This part carries the pick-up tool of a chip-placing head, which swaps tools by itself; 600 are needed a year. Heights are from the tool's tip, on its axis. A bought spline nut, 8 mm diameter, sits from 20 to 32 mm. Its 4 mm shaft steps down to 2.96 mm at 14 mm, where it must rest when free, and the 70 kPa vacuum round it must not leak out below. Above is a 32 mm pot magnet, face at 34 mm, pulling 50 N. It has three 3 mm balls on a 27 mm circle at 60, 180 and 300°, centres at 34.6 mm, and an O-ring of 10.5 mm mean diameter reaching down to 33.7 mm when free. Parked tools hang in 18.2 mm bores, 40 mm apart, beside a 3 mm high ledge whose face is 14.1 mm from the axis, at 0°. Bonding force bypasses the part.

The magnet needs steel to pull on, and the balls need a hard seat, so I choose 42CrMo4, nickel-plated, over free-cutting steel. It is turned with all bores in one chucking, and the vees are milled in the same one with a driven tool: they set the part on the head, so this keeps the shaft true to the axis.

A 32 mm flange faces the magnet. Its top is at 33.9 mm: the 0.1 mm gap lets the balls locate it, not the faces, and squeezes the O-ring by 0.2 mm. Three radial 90° vees fix position and angle together. Each flank carries about 12 N at a point, so the vees will bed in slightly; repeatability is to be tested.

The nut is pressed into a 7.99 mm bore. Below 14 mm a 3 mm hole leaves 0.02 mm round the shaft for 2.5 mm, which throttles the leak without rubbing.

An 18 mm body hangs in the parking bore. A flat at 14 mm limits turning to about 1.5°, or 0.35 mm at the balls, while the vees open 1.4 mm to each side.

The part in build123d (millimetres):

```python
"""Tool holder. Its origin is the tool's tip. Three vees seat on the magnet body's balls; a ball spline guides the shank, and the narrow gap in the nose seals it."""

from math import sqrt
from build123d import *

def about(middle, size):
    return middle - size / 2, middle + size / 2


UP = (0, 0, 1)
REAR = (1, 0, 0)
LEFT = (0, 1, 0)
AXES = {"X": REAR, "Y": LEFT, "Z": UP}
ADD = Mode.ADD
CUT = Mode.SUBTRACT
STANDING = (Align.CENTER, Align.CENTER, Align.MIN)
TIGHT = 0.005  # on the radius of the spline nut's seat, M7
SHANK_SEAT = 14
SPLINE_Z = (20, 32)
HOLDER_D, HOLDER_TOP, BALL_D, BALL_CIRCLE, BALL_SUNK = 32, 34, 3, 27, 0.6  # the holder's three-ball seat
BALL_ANGLES = (60, 180, 300)
HOLDER_FLAT = 14


def across(axis, level):
    return {"X": Plane.YZ, "Y": Plane.XZ, "Z": Plane.XY}[axis].offset(-level if axis == "Y" else level)


def block(x, y, z, mode=ADD, r=0, axis="Z"):
    """A box between limits; r rounds the edges that run along axis."""
    spans = [sorted(x), sorted(y), sorted(z)]
    if not r:
        with Locations(tuple((a + b) / 2 for a, b in spans)):
            Box(*(b - a for a, b in spans), mode=mode)
        return
    start, end = spans.pop("XYZ".index(axis))
    with BuildSketch(across(axis, start)) as section:
        with Locations(tuple((a + b) / 2 for a, b in spans)):
            RectangleRounded(*(b - a for a, b in spans), r)
    extrude(section.sketch, end - start, dir=AXES[axis], mode=mode)


def rod(d, span, mode=ADD, axis="Z", at=((0, 0),)):
    """Round bosses or, cut, holes."""
    with BuildSketch(across(axis, min(span))) as section:
        with Locations(*at):
            Circle(d / 2)
    extrude(section.sketch, max(span) - min(span), dir=AXES[axis], mode=mode)


def bore(d, span, axis="Z", at=((0, 0),), lead=0.5):
    """Reamed or bored seats, with a lead-in at the first of span."""
    rod(d, span, CUT, axis, at)
    mouth, inward = across(axis, span[0]), Vector(AXES[axis]) * (span[1] - span[0])
    with Locations(*(facing(mouth.from_local_coords(point), inward) for point in at)):
        Cone(d / 2 + lead, d / 2 - lead, 2 * lead, align=STANDING, mode=CUT)


def outline(plane, points):
    """A closed sketch: (u, v) is a corner, (u, v, r) a rounded one, (u, v, -c) a chamfered one, ("arc", u, v) a point on the arc between its neighbours."""
    with BuildSketch(plane) as section:
        with BuildLine():
            for before, point, after in zip(points[-1:] + points[:-1], points, points[1:] + points[:1]):
                if point[0] == "arc":
                    ThreePointArc(before[:2], point[1:], after[:2])
                elif after[0] != "arc":
                    Line(point[:2], after[:2])
        make_face()
        for u, v, r in [point for point in points if len(point) == 3 and point[0] != "arc"]:
            (fillet if r > 0 else chamfer)(section.vertices().sort_by_distance((u, v, 0))[0], abs(r))
    return section.sketch


def prism(axis, points, span, mode=ADD):
    extrude(outline(across(axis, min(span)), points), max(span) - min(span), dir=AXES[axis], mode=mode)


def turned(points, mode=ADD):
    """A profile of (radius, z), revolved about z."""
    revolve(outline(Plane.XZ, points), Axis.Z, mode=mode)


def facing(at, way, x=None):
    """The place whose z points along way."""
    return Location(Plane(at, x_dir=x, z_dir=way))


with BuildPart() as part:
    top, apex = HOLDER_TOP - 0.1, HOLDER_TOP + BALL_SUNK - BALL_D / sqrt(2)
    turned([(0, 11.5), (4, 11.5, -0.3), (4, 17), (9, 17, -1), (9, 29), (HOLDER_D / 2, 29, -0.3), (HOLDER_D / 2, top, -0.3), (0, top)])
    bore(8 - 2 * TIGHT, (top, SPLINE_Z[0] - 1), lead=0.3)
    rod(5, (SHANK_SEAT, top), CUT)
    rod(3, (0, top), CUT)
    block((HOLDER_FLAT, HOLDER_D), about(0, HOLDER_D), (0, top), CUT)
    with BuildPart(mode=Mode.PRIVATE) as vee:
        turned([(0, 0), (2, 2), (0, 2)])
        prism("X", [(0, 0), (2, 2), (-2, 2)], (0, 6))
    with Locations(*(Rot(0, 0, angle) * Pos(BALL_CIRCLE / 2 - 2, 0, apex) for angle in BALL_ANGLES)):
        add(vee.part, mode=CUT)

result = part.part
```
